- The upper arm of a painting robot needs a striker that meets a rubber-like pad at each end of its swing.
- Datum: the arm's hub face; distances run away from the arm.
- Seat in the arm, an aluminium casting: 28 mm bore, 12 mm deep, with an M16 thread beyond it. The screw is tightened to 75 kN.
- Pads: 40 mm wide, from 14 to 54 mm.
- Steel blocks behind the pads begin at 12 mm.
- The turret's face passes at 60 mm. The striker and any screw head must stay short of it.
- Load: 18 kN across the striker at the drive's peak torque, from either side; more in a crash.
- Overspray, no lubrication.
- 300 a year.

The pads push sideways from both directions, so a round pin suits. It is 36 mm thick and 40 mm long. The M16 screw's head adds 16 mm and ends 4 mm short of the turret. The pin covers 26 mm of each pad.

The 18 kN acts about 17 mm from the pin's foot and makes 306 N m. With its 17.5 mm bore the section has 4320 mm³, so the stress is 71 MPa. I use 42CrMo4 to leave a wide margin for a crash.

The soft partner is the aluminium arm. A plain 36 mm end would press on it with about 215 MPa under the screw's 75 kN. A foot 52 mm across brings that down to about 52 MPa. It is 10 mm thick, which leaves 2 mm to the steel blocks.

A spigot 27.96 mm across and 11.5 mm long takes the side load in the seat and stays clear of its floor. The pin is turned from bar, drilled through and zinc plated.

CAD program (CadQuery, mm):

```python
"""Shoulder pin. Its free end is z = 0 and z runs toward the arm, whose hub face is at z = 40."""

import cadquery as cq

LEAD = 0.6  # lead-in chamfer of seats and spigots
PLAY = 0.04
CLEAR = {3: 3.4, 4: 4.5, 5: 5.5, 6: 6.6, 8: 9, 10: 11, 12: 13.5, 14: 15.5, 16: 17.5}

PIN_SPIGOT, PIN_SUNK = 28, 12  # PIN_SPIGOT and PIN_SUNK are the bore and depth of the pin's seat
BUFFER_BOLT = 16
J2_HUB_FACE = 92
DOG_END = 52

STOP_PIN_D = 36
DOG_FLANGE = (52, 10)
DOG_LONG = J2_HUB_FACE - DOG_END

flange = (
    cq.Workplane("XY", origin=(0, 0, DOG_LONG - DOG_FLANGE[1]))
    .circle(DOG_FLANGE[0] / 2)
    .extrude(DOG_FLANGE[1])
    .faces("<Z")
    .edges()
    .chamfer(1)
)

# A stop pin from its free end to its seat, and the spigot beyond.
result = (
    cq.Workplane("XY")
    .circle(STOP_PIN_D / 2)
    .extrude(DOG_LONG - DOG_FLANGE[1])
    .union(flange)
    .faces(">Z")
    .workplane()
    .circle((PIN_SPIGOT - PLAY) / 2)
    .extrude(PIN_SUNK - 0.5)
    .faces(">Z")
    .workplane()
    .hole(CLEAR[BUFFER_BOLT])
    .faces("<Z or >Z")
    .edges()
    .chamfer(LEAD)
)
```
